200,000 board trays a year need an outer skin that sheds meltwater, keeps it out of the cut rim and survives a wipe with 70% ethanol. Sizes are from the centre of the finished underside, z up.
- Tray: 129.5 mm square outside, 127.5 mm inside, rim at z = 50.9. The floor's edges are rounded at 2 mm and the upright corners are square. The board gives 0.05 mm under pressure.
- A lid 130.5 mm square inside slides over the skin and needs 0.35 mm clear a side.
- Vial caps reach 63.5 mm from the centrelines and must pass the mouth.
- A loose divider stands inside up to z = 34.1.
- The tray has four 9.5 mm vents on a 94 mm square, with 3.5 mm bridges parallel to x = y. The skin may land 0.25 mm off.
- Load: rubbing by lid and rack, with 4.3 N carried by hand.
- Service: -196 to 40 °C.

The lid leaves (130.5 - 0.7 - 129.5) / 2 = 0.15 mm a side for skin and glue. White kraft paper of 0.1 mm with a water-repellent gloss fits, with 0.05 mm left for glue.

One die-cut sheet is glued and folded round the tray. The x sides carry 15 mm ears that go round the upright corners, and the y sides cover them. Pressed 0.05 mm into the board, the ears stay within the 0.15 mm. Their lower edges slant by 5 mm, which opens the corner notch in the flat blank.

All four margins turn over the rim and run 15 mm down inside, to z = 36, just above the divider. The mouth is then 127.3 mm, which passes the caps. Neighbouring sides are cut at 44°, so they meet in a hairline and don't overlap.

The vents are 10 mm with 3 mm bridges, so the paper's edge stays 0.25 mm back from the board's.

CAD program (CadQuery, mm):

```python
"""Base wrap."""

from math import radians, tan
import cadquery as cq

BASE_SIZE = 129.8  # its mouth passes the caps of the outer rows; the lid has 0.35 of play a side
INSIDE_HEIGHT = 50
BOARD = 1
PAPER = 0.1
GLUE = 0.05  # film on the two walls that take the ears; elsewhere the paper lies on the board
FLOOR = PAPER + BOARD
COVER = GLUE + PAPER
HEIGHT = INSIDE_HEIGHT + 2 * FLOOR
SEAT = 0.1  # the base's rim lands in the lid's folds, this far under the ceiling
BASE_DEPTH = HEIGHT - FLOOR - SEAT
FOLD_R = BOARD  # a scored fold is squarer; the former needs this radius
EDGE_R = FOLD_R + BOARD
CREASE_R = 2 * PAPER  # over the rim and round the upright corners, where the board isn't crushed
TURN_IN = 15
EAR = 15
MITRE = 5  # rise of an ear's lower edge
MITRE_ANGLE = 44  # neighbouring sides meet in a hairline along the lower folds and across the rim
VENT_D = 10
VENT_BRIDGE = 3
VENT_ANGLE = 45
VENT_PITCH = 94

size = BASE_SIZE
depth = BASE_DEPTH

half = size / 2 - COVER
floor, inner, root = half - EDGE_R, half - BOARD - PAPER, EDGE_R + PAPER


def two_sides(x, half_length):
    """Two opposite sides of a tray, mitred at their ends, with the floor between them."""
    fold = x - floor
    side = (
        cq.Workplane("XZ", origin=(0, half_length, 0))
        .moveTo(0, 0)
        .lineTo(floor, 0)
        .tangentArcPoint((x, fold), relative=False)
        .lineTo(x, depth - CREASE_R)
        .tangentArcPoint((x - CREASE_R, depth), relative=False)
        .lineTo(inner + CREASE_R, depth)
        .tangentArcPoint((inner, depth - CREASE_R), relative=False)
        .lineTo(inner, depth - TURN_IN)
        .lineTo(inner + PAPER, depth - TURN_IN)
        .lineTo(inner + PAPER, depth - CREASE_R)
        .tangentArcPoint((inner + CREASE_R, depth - PAPER), relative=False)
        .lineTo(x - CREASE_R, depth - PAPER)
        .tangentArcPoint((x - PAPER, depth - CREASE_R), relative=False)
        .lineTo(x - PAPER, fold)
        .tangentArcPoint((floor, PAPER), relative=False)
        .lineTo(0, PAPER)
        .close()
        .extrude(2 * half_length)
    )
    slope = tan(radians(MITRE_ANGLE))
    near, far = floor - slope * floor, floor + slope * (size - floor)
    mitred = (
        cq.Workplane("XY")
        .polyline([(0, -near), (size, -far), (size, far), (0, near)])
        .close()
        .extrude(HEIGHT)
    )
    return side.intersect(mitred).mirror("YZ", union=True)


# ears, folded round the upright corners
corner, wall = half + PAPER, half + GLUE
ear = (
    cq.Workplane("XY", origin=(0, 0, root))
    .moveTo(corner, floor)
    .lineTo(corner, wall - CREASE_R)
    .tangentArcPoint((corner - CREASE_R, wall), relative=False)
    .lineTo(half - EAR, wall)
    .lineTo(half - EAR, wall - PAPER)
    .lineTo(corner - CREASE_R, wall - PAPER)
    .tangentArcPoint((corner - PAPER, wall - CREASE_R), relative=False)
    .lineTo(corner - PAPER, floor)
    .close()
    .extrude(depth - CREASE_R - root)
)
below = (
    cq.Workplane("XZ", origin=(corner - CREASE_R, 0, root))
    .polyline([(0, 0), (-2 * EAR, 2 * MITRE), (-2 * EAR, 0)])
    .close()
    .extrude(-size)
)
ears = ear.cut(below).mirror("XZ", union=True).mirror("YZ", union=True)

eared = two_sides(half + PAPER, half + GLUE - CREASE_R)
plain = two_sides(half + COVER, half).rotate((0, 0, 0), (0, 0, 1), 90)

openings = (
    cq.Sketch()
    .rarray(VENT_PITCH, VENT_PITCH, 2, 2)
    .circle(VENT_D / 2)
    .rect(2 * VENT_D, VENT_BRIDGE, angle=VENT_ANGLE, mode="s")
    .reset()
)
vents = cq.Workplane("XY").placeSketch(openings).extrude(FLOOR)

result = ears.union(eared).union(plain).cut(vents)
```
